Eight M5 screws hold the lid of an outdoor electronics box down on a sponge seal, 6 mm thick when free, that works best squeezed by about a third. At each screw a hard stop is wanted between lid and rim, so that the squeeze doesn't depend on the fitter's hand. Each screw stands in the middle of a sealing land 20 mm wide, and the sponge will be cut out to suit the stop. A screw may pull with 3 kN. That makes 400 a year, in rain and damp.

The stop's length is the whole point: 4 mm leaves the 6 mm sponge squeezed by a third. A plain ring does it, sawn from 316 tube, which won't rust in wet sponge.

I take tube of 10 mm outside and 2 mm wall. The 6 mm bore passes an M5 screw with room for small errors of position. The 50 mm² of end face carries 3 kN at 60 MPa, so the stop doesn't yield. On a 20 mm land it leaves 5 mm of sponge on either side, and a thicker ring would eat into the seal for no gain. Tumbling takes off the burrs, which would otherwise hold the lid high.

CAD program (build123d, mm):

```python
"""Lid spacer."""

from build123d import *

GASKET_SQUEEZED = 4
LID_SPACER_D, LID_SPACER_WALL = 10, 2  # the lid is screwed down on these


def cross_drill(holes, outside):
    """Drills right through a round piece that stands on z; holes are (height, diameter, direction)."""
    for z, d, along in holes:
        with Locations((0, 0, z)):
            Cylinder(d / 2, 2 * outside, rotation=along, mode=Mode.SUBTRACT)


d = LID_SPACER_D
wall = LID_SPACER_WALL
length = GASKET_SQUEEZED
holes = ()

with BuildPart() as part:
    with BuildSketch():
        Circle(d / 2)
        Circle(d / 2 - wall, mode=Mode.SUBTRACT)
    extrude(amount=length)
    cross_drill(holes, d)

result = part.part
```
